Two pillars join the plate and the cap of a small box lock and guide the parts between them. Heights count from the plate's inner face. The plate is 1.2 mm thick, with a 2.1 mm hole countersunk to 3.6 mm at 90 degrees on its far side, which must end flush because glass passes it. A 2 mm thick lever with a 4.5 mm bore turns on one pillar, its underside at 1.55 mm. A 3 mm bolt slides past both, its underside at 3.8 mm and its straight edge 1.6 mm from the pillar's axis. The cap, 1.2 mm thick with a 2.1 mm hole, begins at 7.05 mm. The lever's spring presses with up to 3 N; the force that holds the lid goes from the bolt into the plate's flange. The lock must never need oil or adjustment. At 200 locks a year, that makes 400 pillars.

Both ends are riveted, so the pillar is turned from C260 brass, which spreads under the hammer where free-cutting brass may crack. Its shoulders set every running gap, so nothing is adjusted at assembly.

From the plate up, a 6 mm foot, 1.55 mm high, carries the lever. A 4.4 mm journal fits the lever's bore with 0.1 mm of play and is 2.25 mm long, so the lever stays 0.25 mm free. The journal's end reaches 0.6 mm under the bolt's edge and keeps the bolt off the lever.

Next comes a 3 mm neck, which leaves the bolt 0.1 mm at its edge. It is 3.25 mm long, so the cap cannot pinch the 3 mm bolt. The 2 mm ends pass through plate and cap. One is set flush into the countersink; the other gets a head 3 mm across and 0.6 mm high.

The model, in FreeCAD:

```python
"""Pillar, as riveted. z = 0 is the plate's far face, 1.2 mm below the inner face from which the heights count."""

import FreeCAD as App
import Part
from FreeCAD import Vector

WALL = 13
SHEET = 1.2
FOOT_D = 6
JOURNAL_D = 4.4
NECK_D = 3
RIVET_D = 2
RIVET_HEAD = 3
RIVET_H = 0.6
RIVET_SINK = 3.6
BOLT_T = 3
LEVER_T = 2
END_PLAY = 0.25
BOLT_Z = (WALL - BOLT_T) / 2
LEVER_Z, CAP_Z = BOLT_Z - END_PLAY - LEVER_T, BOLT_Z + BOLT_T + END_PLAY

top = CAP_Z + SHEET
profile = Part.makePolygon([
    Vector(0, 0, 0),
    # Set flush in the lock plate's countersink
    Vector(RIVET_SINK / 2, 0, 0),
    Vector(RIVET_D / 2, 0, (RIVET_SINK - RIVET_D) / 2),
    Vector(RIVET_D / 2, 0, SHEET),
    Vector(FOOT_D / 2, 0, SHEET),
    Vector(FOOT_D / 2, 0, LEVER_Z),
    Vector(JOURNAL_D / 2, 0, LEVER_Z),
    Vector(JOURNAL_D / 2, 0, BOLT_Z),
    Vector(NECK_D / 2, 0, BOLT_Z),
    Vector(NECK_D / 2, 0, CAP_Z),
    Vector(RIVET_D / 2, 0, CAP_Z),
    Vector(RIVET_D / 2, 0, top),
    Vector(RIVET_HEAD / 2, 0, top),
    Vector(RIVET_HEAD / 2, 0, top + RIVET_H),
    Vector(0, 0, top + RIVET_H),
    Vector(0, 0, 0),
])
pillar = Part.Face(profile).revolve(Vector(0, 0, 0), Vector(0, 0, 1), 360)

result = pillar
Part.show(result)
```
